Needed: 100,000 a year of the front half of a toy robot's left forearm, with a wide sleeve and a closed fist. The fist holds nothing, but a child may swing the toy by it, which pulls with 23 N along the arm.

Origin at the shoulder's centre; y runs up along the forearm, x outward, z forward from the seam with the rear half.

- Above is the shoulder ball, radius 17.
- A tube, 15.5 across with its axis at x 1.3, comes down to y -39.5. It has a 3.0 cross hole through both walls at y -30.5.
- The rear half brings a 3.0 peg, 3 long, at (1, -44.6), and a 2.3 × 7 screw from behind at (-3, -67). Its screw column ends at the seam and can take a 4.6 post 1 mm deep. It has a 2.85 peg of its own in the tube's rear wall. Along both seam edges of its sleeve, from y -46 to -28, a lip stands 0.7 past the seam, between 0.84 and 1.56 in from the outside.
- The forearm leans 12 degrees outward. Measured level, stay within 5 mm inboard and 38 mm outboard of the shoulder's centre.

The pull has to pass from fist to tube without relying on glue. A peg, 2.85 across, stands inside the front and enters the tube's cross hole; with the rear half carrying its share, each peg takes 11.5 N. Over 6.4 mm² that is 1.8 MPa.

A notched rib at y -37.8 cradles the tube near its end, so it can't rock about the peg. Rib and mouth of the sleeve are 0.04 larger than the tube's radius.

Injection-moulded ABS gives sleeve, wrist, fist and thumb in one shell with 1.6 walls, but the fist's stepped sides grow to 3, as the core slopes in faster than the steps. They cool last and may show sink marks. The outside has draft from the seam. The fist is a stack of steps that show two fingers; the wrist lies 1.5 below the sleeve.

In the fist a 4.6 post reaches 1 mm past the seam into the rear column and takes the screw, which is hidden from the front. A boss at (1, -44.6) has a 3.1 hole for the rear half's peg, with room for glue. Along the sleeve the inner edge is stepped for a lip.

The model, in CadQuery:

```python
"""Forearm front left."""

import math
import cadquery as cq

FRONT = 1
REAR = -1
LIMB_WALL = 1.6
DRAFT = 1.0
PIN_DRAFT = 0.7
BORE_DRAFT = 0.55
RIB = 1.3
LINE_W, LINE_DEEP = 0.6, 0.35  # moulded panel lines
LIP_H, LIP_PLAY = 0.7, 0.08  # the stepped lip in the seams
FAR = 45  # beyond every shell
PILOT, POST_D, SOCKET = 1.8, 4.6, 1.0
GLUE_PLAY = 0.1
LINK_X, LINK_D = 1.3, 15.5
LINK_CRADLE = -37.8
LINK_PEG = -30.5
ARM_PEG_D = 3
SLEEVE = [(-70, -11.5, 12.6, 12, 2.6), (-62, -12, 13.4, 12.5, 2.6), (-50, -12.2, 14, 12.8, 2.6), (-37, -11.3, 13.5, 12.4, 2.6), (-27, -10, 11.8, 11.2, 2.5), (-24, -9.2, 11, 10.4, 2.4), (-22.6, -7.8, 10.2, 9.2, 2.2)]
CUFF = [(-20, -15), (-20, -50.5), (-5, -48.8, 10), (4.4, -56, 30), (11.5, -66.5, 1.5), (20, -66.5), (20, -15)]
WRIST, WRIST_STEP = [(-20, -40), (-20, -53), (-4, -52.4, 10), (3.6, -60, 30), (8, -70), (20, -68.2), (20, -40)], 1.5
SLEEVE_PANEL = [(-6.3, -26, 1.5), (-7, -39.5, 1), (10.5, -49.5, 1.5), (8.4, -25.5, 4)]
FIST = [(-4.6, -55), (-12.4, -62), (-15, -71.5), (-9.4, -77.4), (0.6, -78.4), (6.6, -70.6), (7, -62), (1.5, -55)]
FIST_STEPS = [(0, 0), (4.4, 0.3), (4.7, 0.8), (7.8, 1.5), (10, 4.2)]  # height, and how far the outline has drawn in: two fingers a half
THUMB = [(-6.5, -55.4), (-12.5, -57.6), (-17.2, -61), (-17, -65.2), (-12.5, -68), (-5, -65)]
WRIST_NECK = [(-62, -6.6, 6.2, 6.6, 2), (-55, -6.4, 6, 6.4, 2), (-47, -6.6, 6.2, 6.6, 2)]
FIST_SCREW, ARM_DOWEL = (-3, -67), (1, -44.6)


def slope(degrees):
    return math.tan(math.radians(degrees))


def ring(items):
    """Each item with its neighbours, round a closed list."""
    return list(zip(items[-1:] + items, items, items[1:] + items[:1]))


def loft(wires, ruled=False):
    return cq.Workplane(obj=cq.Solid.makeLoft(wires, ruled))


def outline(points, z=0, inset=0):
    """A closed wire at height z, drawn in by inset: straight lines through (x, y, corner radius)."""
    spots = [cq.Vector(p[0], p[1], z) for p in points]
    up = cq.Vector(0, 0, math.copysign(1, sum(b.cross(c).z for _, b, c in ring(spots))))
    moved = []
    for a, b, c in ring(spots):
        before, after = up.cross((b - a).normalized()), up.cross((c - b).normalized())
        middle = (before + after).normalized()
        moved.append(b + middle * (inset / middle.dot(before)))
    corners = []
    for point, (a, b, c) in zip(points, ring(moved)):
        into, out = (b - a).normalized(), (c - b).normalized()
        if len(point) < 3:
            corners.append([b])
            continue
        radius = max(point[2] - math.copysign(1, into.cross(out).dot(up)) * inset, 0.25)
        half = into.getAngle(out) / 2
        corners.append([
            b - into * (radius * math.tan(half)),
            b + (out - into).normalized() * (radius * (1 / math.cos(half) - 1)),
            b + out * (radius * math.tan(half)),
        ])
    edges = []
    for _, here, after in ring(corners):
        if len(here) > 1:
            edges.append(cq.Edge.makeThreePointArc(*here))
        edges.append(cq.Edge.makeLine(here[-1], after[0]))
    return cq.Wire.assembleEdges(edges)


def prism(points, z0, z1, inset=0, draft=DRAFT):
    """An outline at z0, narrowing toward z1 by its draft (widening, if that is negative)."""
    return loft([outline(points, z0, inset), outline(points, z1, inset + (z1 - z0) * slope(draft))], ruled=True)


def pin(at, d, z0, z1, draft=0):
    """A round pin, d across at z0, narrowing toward z1 by its draft."""
    foot, length = cq.Vector(*at, z0), z1 - z0
    if draft:
        return cq.Workplane(obj=cq.Solid.makeCone(d / 2, d / 2 - length * slope(draft), length, foot, cq.Vector(0, 0, 1)))
    return cq.Workplane("XY", origin=foot.toTuple()).circle(d / 2).extrude(length)


def beyond(z, side):
    """All that lies on one side of a level."""
    return cq.Workplane("XY", origin=(0, 0, z)).rect(500, 500).extrude(side * 120)


def section(y, x0, x1, high, full, lean=0):
    """Half of a full ellipse (full: 2 an ellipse, 4 nearly square), with draft, that stands on the seam and reaches just past it."""
    x, half, foot = (x0 + x1) / 2, (x1 - x0) / 2, 0.3
    tall, spots = high + foot, []
    drawn_in = min(slope(DRAFT) * tall, 0.3 * half)
    for k in range(11):
        c, s = math.cos(k * math.pi / 10), math.sin(k * math.pi / 10)
        r = (abs(c) ** full + abs(s) ** full) ** (-1 / full)
        spots.append(cq.Vector(x + (half - drawn_in * r * s) * r * c, y + lean * (tall * r * s - foot), tall * r * s - foot))
    ways = [cq.Vector(-drawn_in, way * lean * tall, way * tall) * (math.pi / 10) for way in (1, -1)]
    curve = cq.Edge.makeSpline(spots, tangents=ways, parameters=list(range(11)), scale=False)
    return cq.Wire.assembleEdges([curve, cq.Edge.makeLine(spots[-1], spots[0])])


def strides(rows):
    return [math.hypot(b[0] - a[0], max(abs(v - u) for u, v in zip(a[1:4], b[1:4]))) for a, b in zip(rows, rows[1:])]


def between(keys, rows, key):
    k = min(max(sum(known <= key for known in keys), 1), len(keys) - 1)
    t = min(max((key - keys[k - 1]) / (keys[k] - keys[k - 1]), 0), 1)
    return [a + (b - a) * t for a, b in zip(rows[k - 1], rows[k])]


def faired(rows):
    """Many rows on curves that pass through the given ones and never overshoot them."""
    steps = strides(rows)
    rates = [[(v - u) / h for u, v in zip(a, b)] for a, b, h in zip(rows, rows[1:], steps)]
    slopes = [rates[0], *([2 * p * q / (p + q) if p * q > 0 else 0 for p, q in zip(a, b)] for a, b in zip(rates, rates[1:])), rates[-1]]
    return [[(1 + 2 * t) * (1 - t) ** 2 * a + t * (1 - t) ** 2 * h * p + t * t * (3 - 2 * t) * b + t * t * (t - 1) * h * q for a, b, p, q in zip(rows[k], rows[k + 1], slopes[k], slopes[k + 1])]
            for k, h in enumerate(steps) for t in (i / 24 for i in range(24))] + [list(rows[-1])]


def hull(rows, inset=0, count=18):
    """A sculpted half body along y through rows (y, x0, x1, height, fullness), drawn in by inset all round."""
    fine = faired(rows)
    if inset:
        ys, drawn = [r[0] for r in fine], []
        ball = [(inset * math.sin(k * math.pi / 30), inset * math.cos(k * math.pi / 30)) for k in range(-15, 16)]
        for y in (y + inset * (1 - 2 * (y - ys[0]) / (ys[-1] - ys[0])) for y in ys):
            near = [(between(ys, fine, y + along), across) for along, across in ball]
            drawn.append([y, max(r[1] + d for r, d in near), min(r[2] - d for r, d in near), min(r[3] - d for r, d in near), near[15][0][4]])
        fine = [r for r in drawn if r[2] - r[1] > 2.5 and r[3] > 0.8]
    run = [0]
    for stride in strides(fine):
        run.append(run[-1] + stride)
    cuts = [section(*between(run, fine, run[-1] * k / count), slope(DRAFT) * (1 - 2 * k / count)) for k in range(count + 1)]
    return loft(cuts).intersect(beyond(0, FRONT))


def seam_edges(rows, y0, y1):
    """Stretches of the two edges that a sculpted half body has on its seam, each with the body on its left."""
    fine = faired(rows)
    ys = [r[0] for r in fine]
    cuts = [between(ys, fine, y0 + (y1 - y0) * k / 5) for k in range(6)]
    return [[(r[2], r[0]) for r in cuts], [(r[1], r[0]) for r in cuts[::-1]]]


def lip_band(path, z, near, far, short):
    """A closed wire at height z, from near to far on the left of a path, and short of its ends."""
    edge, count = cq.Edge.makeSpline([cq.Vector(x, y, z) for x, y in path]), len(path) - 1
    length = edge.Length()
    places = [(short + (length - 2 * short) * k / count) / length for k in range(count + 1)]
    a, b = ([edge.positionAt(t) + cq.Vector(0, 0, 1).cross(edge.tangentAt(t)) * inset for t in places] for inset in (near, far))
    runs = [cq.Edge.makeSpline(run, parameters=list(range(count + 1))) for run in (a, b[::-1])]
    return cq.Wire.assembleEdges([runs[0], cq.Edge.makeLine(a[-1], b[-1]), runs[1], cq.Edge.makeLine(b[0], a[0])])


def lipped(shell, paths, wall):
    """The step for a lip, along paths that have the shell on their left."""
    z0, z1, near, far, short = -0.1, LIP_H + 0.1, (wall - LIP_PLAY) / 2, wall + 0.6, 0.1
    lean = (z1 - z0) * slope(2 * DRAFT)
    for path in paths:
        shell = shell.cut(loft([lip_band(path, z0, near, far, short), lip_band(path, z1, near + lean, far - lean, short + lean)], ruled=True))
    return shell


def panel_line(points):
    """A thin band along an outline, to be cut as deep as a body under the skin allows."""
    return prism(points, -1, FAR, 0, 0).cut(prism(points, -2, FAR + 1, LINE_W, 0))


def post(at, tip):
    """A boss for a screw that enters at the level tip, with the hole in which the screw forms its thread."""
    pilot = pin(at, PILOT + 0.06, tip - 1, FAR + 1, BORE_DRAFT)
    return pin(at, POST_D, tip, FAR, -PIN_DRAFT).cut(pilot)


def rib(x0, x1, y0, y1, tip):
    return prism([(x0, y0), (x1, y0), (x1, y1), (x0, y1)], tip, FAR, draft=-PIN_DRAFT)


def link_room(y0, y1):
    r = LINK_D / 2 + 0.04
    return (
        cq.Workplane("XZ", origin=(LINK_X, y1, 0))
        .moveTo(r, 0)
        .threePointArc((0, r), (-r, 0))
        .close()
        .extrude(y1 - y0)
    )


def link_cradle(y):
    return rib(-20, 20, y - RIB / 2 + 0.1, y + RIB / 2 - 0.1, 0).cut(link_room(y - 3, y + 3))


def link_peg():
    tip = pin((LINK_X, LINK_PEG), ARM_PEG_D - 0.15, LINK_D / 2 - 2.6, FAR, -PIN_DRAFT)
    root = pin((LINK_X, LINK_PEG), ARM_PEG_D + 1.4, LINK_D / 2 + 0.1, FAR, -PIN_DRAFT)
    return tip.union(root)


def dowel_socket():
    return (
        pin(ARM_DOWEL, ARM_PEG_D + 2.2, 0, FAR, -PIN_DRAFT)
        .cut(pin(ARM_DOWEL, ARM_PEG_D + GLUE_PLAY, -1, 3.4))
        .cut(pin(ARM_DOWEL, ARM_PEG_D - 0.3, 0, FAR + 1, BORE_DRAFT))
    )


def faceted(points, steps, inset):
    top = steps[-1][0] - inset
    levels = [(z, drawn) for z, drawn in steps[:-1] if z < top - 1] + [(top, steps[-1][1] - inset / 2)]
    return loft([outline(points, z, drawn + inset) for z, drawn in levels], ruled=True)


def forearm_body(inset=0):
    """Sleeve, wrist, fist and thumb."""
    sleeve = hull(SLEEVE, inset, 12).intersect(prism(CUFF, -1, FAR, inset))
    wrist = hull(SLEEVE, inset + WRIST_STEP, 12).intersect(prism(WRIST, -1, FAR, inset))
    return (
        sleeve.union(wrist)
        .union(hull(WRIST_NECK, inset, 4))
        .union(faceted(FIST, FIST_STEPS if not inset else [FIST_STEPS[0], *FIST_STEPS[3:]], inset))
        .union(faceted(THUMB, [(0, 0), (5.2, 0.4), (7.4, 2)], inset))
    )


def make_forearm_front_left():
    # posts and ribs stand in the room and end in the wall; the screw's post reaches past the seam
    screw_post = post(FIST_SCREW, -SOCKET)
    room = forearm_body(LIMB_WALL).union(link_room(-28, -15))
    for feature in (link_peg(), link_cradle(LINK_CRADLE), screw_post, dowel_socket()):
        room = room.cut(feature)
    shell = forearm_body().cut(room).union(screw_post.intersect(beyond(0, REAR)))

    shell = lipped(shell, seam_edges(SLEEVE, -46, -28), LIMB_WALL)
    line = panel_line(SLEEVE_PANEL).cut(hull(SLEEVE, LINE_DEEP, 12)).cut(beyond(1, REAR))
    return shell.cut(line)


result = make_forearm_front_left()
```
